- Job: back wall of a small robot gripper's base. It carries pivots, gears and the servo's standoffs, with a matching plate 6 mm in front.
- Datum: centre line and wrist face, in mm, seen from the front.
- Turning in it: two 7.95 mm bushes at (±12, 55), and 7.9 mm journals at (-11.8, 33.5) and (10.2, 31.9).
- Clamped to it: M5 crank bolts at (±42, 44); M2.5 screws through 5 mm spacers at (±42, 33), (±30, 12.5) and (0, 71); M3 standoff screws at (±17, 15.5) and (0, 51); M3 wrist bolts at (±12, 10) and (±22, 10).
- The wrist part's bends reach 6 mm above the wrist face.
- Links sweep beyond 31.5 mm from (±12, 55), upward and outward.
- Load: up to 165 N at a crank bolt or at the idler journal (-11.8, 33.5).
- Dry, indoors, no lubrication. 800 a year.

Four shafts turn directly in this plate without oil, so it is acetal, which needs no separate bearings. At 3 mm thick, the idler journal presses with 165 / (7.9 x 3) = 7 MPa, which is low for acetal.

The plate is laser-cut, with one thickness and through holes only. The four running seats are reamed to 8 mm, because a laser edge is too rough and tapered to run on. That leaves 0.05 mm of play on the bushes and 0.1 mm on the journals. The clamped bolts get plain clearance holes.

The outline follows the bolts. It swells to a 9.5 mm radius round each crank bolt, which leaves more than 6 mm of material beside the hole. The upper corners are rounded and stay within 31.5 mm of the link pivots, so the links pass. The lower edge is straight, 6 mm above the wrist face, and rests just over the bends.

The model, in CadQuery:

```python
"""Rear plate."""

from math import acos, atan2, cos, sin
import cadquery as cq


def polar(radius, angle):
    return cq.Vector(radius * cos(angle), radius * sin(angle))


def bearing(v):
    return atan2(v.y, v.x)


def corner(a, b, opposite):
    """The angle between sides a and b of a triangle."""
    return acos((a * a + b * b - opposite * opposite) / (2 * a * b))


def both_sides(*points):
    return [cq.Vector(side * p.x, p.y) for p in points for side in (-1, 1)]


PLATE_T = 3
CLEAR = {2.5: 2.7, 3: 3.2, 4: 4.3, 5: 5.1}
SEAT = 8
INNER_PIVOT, HEEL = cq.Vector(12, 55), cq.Vector(30, -11)
CRANK_PIVOT = INNER_PIVOT + HEEL
MODULE = 2
MESH_SLACK = 0.02
PINION_Z = 12
IDLER_Z = 10
SECTOR_Z = 22
PINION_TO_CRANK = MODULE * (PINION_Z + SECTOR_Z) / 2 + MESH_SLACK
IDLER_TO_CRANK = MODULE * (IDLER_Z + SECTOR_Z) / 2 + MESH_SLACK
PINION_TO_IDLER = MODULE * (PINION_Z + IDLER_Z) / 2 + MESH_SLACK
SHAFT_X = 10.2
SHAFT = CRANK_PIVOT - polar(PINION_TO_CRANK, acos((CRANK_PIVOT.x - SHAFT_X) / PINION_TO_CRANK))
LEFT_PIVOT = both_sides(CRANK_PIVOT)[0]
SPAN = LEFT_PIVOT - SHAFT
IDLER = SHAFT + polar(PINION_TO_IDLER, bearing(SPAN) + corner(PINION_TO_IDLER, SPAN.Length, IDLER_TO_CRANK))
PLATE_FOOT, PALM = cq.Vector(33, 6), cq.Vector(29, 81)
STOP_DROP = 11
SPACERS = [*both_sides(CRANK_PIVOT - cq.Vector(0, STOP_DROP), cq.Vector(30, 12.5)), cq.Vector(0, 71)]
WRIST_BOLTS = both_sides(cq.Vector(22, 10), cq.Vector(12, 10))
PILLARS = [*both_sides(cq.Vector(17, 15.5)), cq.Vector(0, 51)]


def base_plate():
    lobe = CRANK_PIVOT + cq.Vector(11, 0)
    return (
        cq.Workplane("XY")
        .workplane(offset=-PLATE_T / 2)
        .moveTo(PALM.x, PALM.y)
        .lineTo(lobe.x, lobe.y)
        .lineTo(PLATE_FOOT.x, PLATE_FOOT.y)
        .lineTo(-PLATE_FOOT.x, PLATE_FOOT.y)
        .lineTo(-lobe.x, lobe.y)
        .lineTo(-PALM.x, PALM.y)
        .threePointArc((0, PALM.y - 5), (PALM.x, PALM.y))
        .close()
        .extrude(PLATE_T)
        .edges("|Z").edges(">Y").fillet(4)
        .edges("|Z").edges("<X or >X").fillet(9.5)
        .edges("|Z").edges("<Y").fillet(6)
        .faces(">Z").workplane(origin=(0, 0, 0))
        .pushPoints([*both_sides(INNER_PIVOT), IDLER]).hole(SEAT)
        .pushPoints(both_sides(CRANK_PIVOT)).hole(CLEAR[5])
        .pushPoints(SPACERS).hole(CLEAR[2.5])
        .pushPoints(WRIST_BOLTS).hole(CLEAR[3])
    )


plate = (
    base_plate()
    .pushPoints([SHAFT]).hole(SEAT)
    .pushPoints(PILLARS).hole(CLEAR[3])
)

result = plate
```
